Backbone of a 635 mm screw slide: it guides the carriage and houses the screw. Heights are from the underside, y from the drive end.

- Plate: 1/4-20 socket head screws at x ±33.02, y 19.05 and 615.95
- Carriage liners grip five splines per side about an axis at 31: 25.4 over tips, 21.2 at roots
- On that axis, four screw cradles, 18.14 across, with a 3.4 wide keel reaching 10 below it; centres y 88, 256, 424, 592; each held by a 2 x 6 pin
- Nut tongues, 8.4 across, reach in from above along the full length
- Bearing support, 33.3 across, y 2.5 to 35.5, on the axis: M5 countersunk screws from below at y 7 and 20, 4 mm dowel at 13.5; 445 N thrust
- Carriage, 50.8 wide, passes at height 18
- Sensor mounts slide in along x ±33.02
- Runs dry against polymer
- The mill cannot reach end faces
- 2,000 a year

Guide, screw channel and sensor slots all run lengthwise, so one 6061-T6 extrusion gives them together, and 2,000 a year pays for the die. A PTFE coat lets the liners run dry.

The channel is 18.5 mm across, 0.36 over the cradles, with a 3.6 mm notch for their keels. An extrusion holds such a width only to about ±0.2 mm: a channel drawn at 18.2 could come out at 18.0, 0.14 too tight for the cradles, while this one is 18.3 at the least. Its centre lies 0.15 above the axis, so that its floor is 9.1 below the axis and the cradles don't sink; sideways, the keels keep them central within 0.1. Its 9 mm opening clears the nut tongues by 0.3 a side. The base is 17.5 mm high, 0.5 under the carriage, and 85.7 mm wide to carry the screws outside the carriage's path. Their counterbores go 11.2 deep, which sinks the heads, 6.35 high, 0.15 below the floors of the 4.7 deep sensor slots. At 10.9 deep the heads would be below the top, but still 0.15 above those floors, in the way of the sensor mounts.

Since the end can't be bored, the guide is milled away over the first 35.6 mm. A round saddle, cut 3.15 mm into the base, receives the bearing support from above. A cross groove ends the saddle. The reamed dowel hole takes the thrust. A 2.3 mm relief along the underside keeps the M5 heads off the plate.

The model, in build123d:

```python
"""Rail."""

from math import cos, radians, sin, tan
from build123d import *

RAIL_L = 635
BASE_W, BASE_H, BASE_R = 85.7, 17.5, 1.2
AXIS_Z = 31
DIE_R = 0.4  # least corner radius of the extrusion dies
RELIEF_W, RELIEF_ROOF, RELIEF_H, RELIEF_R = 18.1, 11, 2.3, 4
SENSOR_MOUTH, SENSOR_FLOOR, SENSOR_DEPTH = 6, 8.9, 4.7
MOUNT_SPAN, MOUNT_END = 66.04, 19.05  # holes for 1/4-20 socket head screws, on the sensor slots
MOUNT_D, MOUNT_BORE_D, MOUNT_BORE_DEPTH = 6.6, 10.2, 11.2  # sinks the heads below the slots' floors
TIP_R, ROOT_R, GUIDE_TOP, GUIDE_TOP_W = 12.7, 10.6, 8.6, 19
SPLINES = [(TIP_R, 2.5), (ROOT_R, 7), (ROOT_R, 12.5), (TIP_R, 16), (TIP_R, 21), (ROOT_R, 27), (ROOT_R, 34), (TIP_R, 36.5)]  # radius and angle of each corner
NECK_W, NECK_TOP, NECK_R = 18, -9, 3
CHANNEL_R, CHANNEL_ANGLE = 9.25, 25  # round up to this angle over its centre
CHANNEL_UP = 0.15  # its centre over the screw's axis, which keeps its floor 9.1 below the axis
OPENING, LIP_UNDER, LIP_CHAMFER = 9, 7.3, 0.8
NOTCH_W, NOTCH_FLOOR = 3.6, -10.2
CRADLE_YS = [88 + 168 * k for k in range(4)]
PIN_D = 2
PIN_DEPTH = 4.6
SLEEVE_D = 33.3
SLEEVE_FROM = 2.5
SLEEVE_L = 33
SLEEVE_TO = SLEEVE_FROM + SLEEVE_L
FIX_YS = (7, 20)
FIX_D = 5
FIX_CLEAR_D = 5.5
DOWEL_Y = sum(FIX_YS) / 2
DOWEL_SLIP_D = 4.02
DOWEL_DRILL = 3.8
DOWEL_FLOOR = 8
DOWEL_DRILL_FLOOR = 7
GUIDE_FROM = SLEEVE_TO + 0.1
RUNOUT_L, RUNOUT_W, RUNOUT_FLOOR = 27, 8, 14.2  # cross groove that ends the saddle
CAR_W = 50.8
DRILL_POINT = 140
HEAD_RATIO = 2.24  # of an ISO 10642 head to its thread
FROM_ABOVE = (Align.CENTER, Align.CENTER, Align.MAX)


def polar(radius, angle):
    return radius * cos(radians(angle)), radius * sin(radians(angle))


def slope(angle):
    return tan(radians(angle))


def both_sides(right):
    """A right half's corners, followed by their mirror images."""
    return right + [(-x, z) for x, z in reversed(right)]


def blind_hole(d, depth, tap_d=0, tap_depth=0):
    """The room of a drilled hole with its point, from z = 0 down; it may be tapped or reamed."""
    with BuildPart() as hole:
        Cylinder(d / 2, depth, align=FROM_ABOVE)
        with Locations((0, 0, -depth)):
            Cone(0, d / 2, d / 2 / slope(DRILL_POINT / 2), align=FROM_ABOVE)
        if tap_d:
            Cylinder(tap_d / 2, tap_depth, align=FROM_ABOVE)
    return hole.part


def guide_section():
    """The splined guide about the screw's axis, from the base's top up."""
    upper = [polar(*corner) for corner in SPLINES]
    lower = [(x, -z) for x, z in reversed(upper)]
    with BuildSketch() as guide:
        Polygon(*both_sides([(NECK_W / 2, BASE_H - AXIS_Z), (NECK_W / 2, NECK_TOP), *lower, *upper, (GUIDE_TOP_W / 2, GUIDE_TOP)]), align=None)
        fillet(guide.vertices().filter_by_position(Axis.Y, NECK_TOP - 1, GUIDE_TOP + 1), DIE_R)
    return guide.sketch


def channel_section():
    """The open channel that the screw lies in, with the notch in its floor."""
    x, z = polar(CHANNEL_R, CHANNEL_ANGLE)
    shoulder = (x, z + CHANNEL_UP)
    with BuildSketch() as channel:
        with Locations((0, CHANNEL_UP)):
            Circle(CHANNEL_R)
        split(bisect_by=Plane.XZ.offset(-shoulder[1]))
        Polygon(*both_sides([shoulder, (OPENING / 2, LIP_UNDER), (OPENING / 2, GUIDE_TOP - LIP_CHAMFER), (OPENING / 2 + LIP_CHAMFER, GUIDE_TOP)]), align=None)
        Rectangle(NOTCH_W, -NOTCH_FLOOR, align=(Align.CENTER, Align.MAX))
        fillet(channel.vertices().filter_by_position(Axis.Y, NOTCH_FLOOR - 1, GUIDE_TOP - LIP_CHAMFER / 2), DIE_R)
    return channel.sketch


def rail_section():
    slot_floor = BASE_H - SENSOR_DEPTH
    with BuildSketch() as section:
        Rectangle(BASE_W, BASE_H, align=(Align.CENTER, Align.MIN))
        fillet(section.vertices(), BASE_R)
        Polygon(*both_sides([(RELIEF_W / 2, 0), (RELIEF_ROOF / 2, RELIEF_H)]), align=None, mode=Mode.SUBTRACT)
        fillet(section.vertices().filter_by(lambda v: abs(v.X) < RELIEF_W), RELIEF_R)
        with GridLocations(MOUNT_SPAN, 0, 2, 1):
            Polygon(*both_sides([(SENSOR_FLOOR / 2, slot_floor), (SENSOR_MOUTH / 2, BASE_H)]), align=None, mode=Mode.SUBTRACT)
        fillet(section.vertices().filter_by(lambda v: abs(abs(v.X) - MOUNT_SPAN / 2) < SENSOR_MOUTH), DIE_R)
        with Locations((0, AXIS_Z)):
            add(guide_section())
            add(channel_section(), mode=Mode.SUBTRACT)
        fillet(section.vertices().filter_by(lambda v: abs(v.X) < NECK_W and abs(v.Y - BASE_H) < 0.01), NECK_R)
    return section.sketch


with BuildPart() as rail:
    with BuildSketch(Plane.XZ):
        add(rail_section())
    extrude(amount=-RAIL_L)
    with Locations((0, 0, BASE_H)):
        Box(CAR_W, GUIDE_FROM, AXIS_Z, align=(Align.CENTER, Align.MIN, Align.MIN), mode=Mode.SUBTRACT)
    with BuildSketch(Plane.XZ), Locations((0, AXIS_Z)):
        Circle(SLEEVE_D / 2)
    extrude(amount=-GUIDE_FROM, mode=Mode.SUBTRACT)
    with BuildSketch(Plane.XY.offset(RUNOUT_FLOOR)), Locations((0, GUIDE_FROM - RUNOUT_W / 2)):
        SlotOverall(RUNOUT_L, RUNOUT_W)
    extrude(amount=BASE_H, mode=Mode.SUBTRACT)
    with Locations([Location((0, y, 0), (180, 0, 0)) for y in FIX_YS]):
        CounterSinkHole(FIX_CLEAR_D / 2, HEAD_RATIO * FIX_D / 2 + RELIEF_H, BASE_H, 90)
    with Locations((0, DOWEL_Y, BASE_H)):
        add(blind_hole(DOWEL_DRILL, BASE_H - DOWEL_DRILL_FLOOR, DOWEL_SLIP_D, BASE_H - DOWEL_FLOOR), mode=Mode.SUBTRACT)
    # holes for the cradles' pins
    with Locations([(0, y, AXIS_Z + NOTCH_FLOOR) for y in CRADLE_YS]):
        add(blind_hole(PIN_D, PIN_DEPTH), mode=Mode.SUBTRACT)
    # mounting holes
    with Locations((0, RAIL_L / 2, BASE_H)), GridLocations(MOUNT_SPAN, RAIL_L - 2 * MOUNT_END, 2, 2):
        CounterBoreHole(MOUNT_D / 2, MOUNT_BORE_D / 2, MOUNT_BORE_DEPTH, BASE_H)

result = rail.part
```
